Two microswitches end the turn of a solar tracker's head, one in each direction. They need a carrier, and their trip point must be adjustable by 1.5 mm toward and away from the yaw axis.

Measure from the yaw axis, and upward from the tops of two pillars. These have M4 threads and stand 90 mm out, 24 mm to each side of the centreline. The carrier and switches turn with them.

Each switch is 20 x 10 x 6.4 mm and lies flat, its front 52 mm out and its middle 10.5 mm to one side. Two M2 screws hold it, 7 mm behind its front and 9.5 mm apart. Its lever is 3.6 mm wide, at mid-thickness.

The levers meet a fixed 8 mm pin at radius 47.5, which ends 10.5 mm above the pillars. A wheel of 69.2 mm radius lies 1.5 mm below the pillar tops. A post stands 114 mm out.

The only load is the levers' springs. It's dry inside. 2,000 a year.

A flat plate does this job. It is S235, laser-cut to 44 x 62 mm, tapped and zinc plated.

It rests on the pillars and reaches inward over the wheel with 1.5 mm to spare, so there is no room for nuts below it. That is why the switches' screws go into threads in the plate. At 3 mm it gives each M2 screw 3 / 0.4 = 7.5 turns.

The same thickness puts the levers' upper edges 3 + 3.2 + 1.8 = 8 mm above the pillars, safely below the pin's end at 10.5.

Two slots, 4.5 mm wide, let the plate slide 1.5 mm each way on its M4 screws. Both switches move together.

The inner edge lies 53 mm from the axis in the middle setting. The pin's outer side passes at 51.5 mm, so it clears the plate by 1.5 mm there. Slid fully inward, the plate would just meet that circle, but the switches stop the pin before it reaches the middle of the edge.

The part in OpenSCAD (millimetres):

```openscad
// Switch plate. It slides on its slots to set where the cam pin trips the switches.
// The origin lies on the centreline at the height of the pillar tops, 52 mm out from the yaw axis (middle setting), at the switches' fronts; +x points to the axis.

$fn = 96;

SWITCH_X = -52;
SWITCH_Y = 10.5;
SWITCH_HOLES = [[-7, -4.75], [-7, 4.75]];
SWITCH_PLATE_THICK = 3;
SWITCH_SETTING = 1.5;
SWITCH_PILLARS = [[-90, -24], [-90, 24]];
CLEAR_M4 = 4.5;  // ISO 273 medium
SWITCH_SCREWS = [for (s = [1, -1], h = SWITCH_HOLES) [SWITCH_X + h[0], s * SWITCH_Y + h[1]]];
SIDES = [1, -1];  // toward the yaw axis, away from it

module slab(x0, x1, y0, y1, r) {
    translate([x0 + r, y0 + r])
        offset(r = r)
            square([x1 - x0 - 2 * r, y1 - y0 - 2 * r]);
}

module discs(d, at) {
    for (p = at)
        translate(p)
            circle(d = d);
}

// Round-ended slot from point to point.
module stroke(width, line) {
    hull()
        discs(width, line);
}

linear_extrude(SWITCH_PLATE_THICK)
    difference() {
        slab(SWITCH_PILLARS[0][0] - SWITCH_X - 7, -1, -31, 31, 3);
        for (p = SWITCH_PILLARS)
            stroke(CLEAR_M4, [for (s = SIDES) [p[0] - SWITCH_X + s * SWITCH_SETTING, p[1]]]);
        discs(2, [for (p = SWITCH_SCREWS) [p[0] - SWITCH_X, p[1]]]);
    }
```
